A hand-worked model arm stands on a round wooden drum. A 5 mm plate lies on the drum's floor, overhangs the rim and carries a cylinder's pivot. Two M3 screws in 3.6 mm holes, through plate and floor alike, hold it, so it can shift. We need a piece that backs the plate's edge and fixes its place sideways.

Measure out from the drum's axis and up from the floor's top face.
- Floor: 5 mm thick, rim at 75. A slot runs from 60.9 to 69.1, 4.2 wide. Sideways it starts 0.1 on the plate's side of the line of the plate's edge, and runs away from the plate.
- Plate edge: faces the piece from 72.5 to 86, from 0 to 5 high. An M2 nut sits inside it, for a screw at 78 out and 2.5 up.
- Drum wall: its outer face is at 58.5.
- Drum top: 37 up. Table: 8 down.

The pivot pushes sideways with up to 2.5 N, 85 out. Indoor use. 5,000 a year.

The piece has to tie the plate's edge to the floor's slot, so I stand a flat plate on edge along the radius, with its face against that edge. It is 4 mm birch plywood, laser cut.

An 8 mm tab fills the slot with 0.1 mm of play on each side. That is less than the 0.6 mm by which the plate can shift on its M3 screws, 0.3 mm in its own holes and 0.3 mm in the floor's, so the bracket sets the position. The tab is 4 mm long in a 5 mm floor and stays clear of the underside.

One M2 screw draws the two together through a 2.9 mm hole at 78 out, 2.5 up. A washer covers the loose hole. The inner end stops at 59, half a millimetre from the wall. Outside the rim the foot drops 2 mm, which leaves wood under the screw hole, and it starts at 75.5 to clear the floor's edge. The outer end at 86 matches the plate's edge, and the exposed corners are rounded.

The part in FreeCAD (millimetres):

```python
"""Drum bracket, drawn lying flat: x runs out from the drum's axis, y up from the floor's top face, and the face at z = 0 bears on the plate's edge."""

import math

import FreeCAD as App
import Part
from FreeCAD import Vector

PLY = 5
THIN = 4
HOLE = {2: 2.9, 2.5: 2.9, 3: 3.3, 4: 4.3, 5: 5.3}  # the beam cuts clean holes down to 0.7 of the thickness
LEAD_IN = 0.6  # chamfer at the tip of a tab or pin
DRUM_D = 150
WALL_R = 58.5
BRACKET_TAB, BRACKET_SCREW_R = (61, 69), 78


def outline(*corners):
    """A polygon; a corner with a third number is rounded to that radius."""
    points = [Vector(c[0], c[1], 0) for c in corners]
    bends = []
    for i, corner in enumerate(corners):
        p = points[i]
        if len(corner) == 3:
            radius = corner[2]
            a = (points[i - 1] - p).normalize()
            b = (points[(i + 1) % len(points)] - p).normalize()
            half = a.getAngle(b) / 2
            setback = radius / math.tan(half)
            middle = p + (a + b).normalize() * (radius / math.sin(half) - radius)
            bends.append((p + a * setback, middle, p + b * setback))
        else:
            bends.append((p,))
    edges = []
    for i, bend in enumerate(bends):
        edges.append(Part.LineSegment(bends[i - 1][-1], bend[0]).toShape())
        if len(bend) == 3:
            edges.append(Part.Arc(*bend).toShape())
    return Part.Face(Part.Wire(edges))


def tab(x, root, length):
    """A tenon over the span x that points down from root, with a lead-in at its tip."""
    (x0, x1), tip = x, root - length
    return outline((x0, root), (x0, tip + LEAD_IN), (x0 + LEAD_IN, tip), (x1 - LEAD_IN, tip), (x1, tip + LEAD_IN), (x1, root))


up = Vector(0, 0, THIN)
part = outline((WALL_R + 0.5, 0), (DRUM_D / 2 + 0.5, 0), (DRUM_D / 2 + 0.5, -2), (86, -2, 2), (86, 10, 4), (72, 16, 8), (WALL_R + 0.5, 8)).extrude(up)
part = part.fuse(tab(BRACKET_TAB, 0, THIN).extrude(up)).removeSplitter()
part = part.cut(Part.makeCylinder(HOLE[2] / 2, THIN + 2, Vector(BRACKET_SCREW_R, PLY / 2, -1)))

result = part
Part.show(result)
```
